A generator's engine is bolted down first. The alternator fixed to its end then hovers over its own support, and this part fills the gap under each foot.

- The gap varies from 0.5 to 2.5 mm between sets; 1.5 mm is nominal.
- An M10 bolt passes upward through support and foot. It may already be in place, loose, when the part goes in.
- The part enters from the free end, along the crank.
- The foot's flat sole reaches 20 mm from the bolt along the crank and about 14 mm across it. The support is larger; its hole for the bolt is a slot, 12 mm wide and 17 mm long along the crank.
- The bolt clamps with about 25 kN.
- Outdoor use; 6,000 a year.

A plate with a closed hole would mean taking the bolt out again. This one is a U: an 11 mm slot runs from the middle out through one end, so it slides round the loose M10 bolt along the crank.

The outline is 36 x 28 mm with 3 mm corners, about as large as the foot's sole allows. The slot leaves about 755 mm², of which about 710 mm² bears on the slotted support, so 25 kN presses 35 MPa, which steel and an aluminium foot both bear without settling.

Drawn at the nominal 1.5 mm, the same outline is cut from other sheet gauges to cover 0.5 to 2.5 mm, and the fitter picks the one that fills the gap. Laser-cut S235 suits that, as a change of thickness needs no new tool. Zinc plating protects it without adding a thick, soft layer to the joint.

The model, in CadQuery:

```python
"""Foot shim. x and y run from the bolt's axis, x along the crank; z runs from the height of the crank's axis, 140 above the support."""

import cadquery as cq

FOOT_Z = -140
ALT_FOOT_Z = FOOT_Z + 1.5

shim = (
    cq.Workplane("XY", origin=(0, 0, FOOT_Z))
    .rect(36, 28)
    .extrude(ALT_FOOT_Z - FOOT_Z)
    .edges("|Z")
    .fillet(3)
)
slot = (
    cq.Workplane("XY", origin=(-10, 0, FOOT_Z))
    .slot2D(20 + 11, 11)
    .extrude(ALT_FOOT_Z - FOOT_Z)
)
shim = shim.cut(slot)

result = shim
```
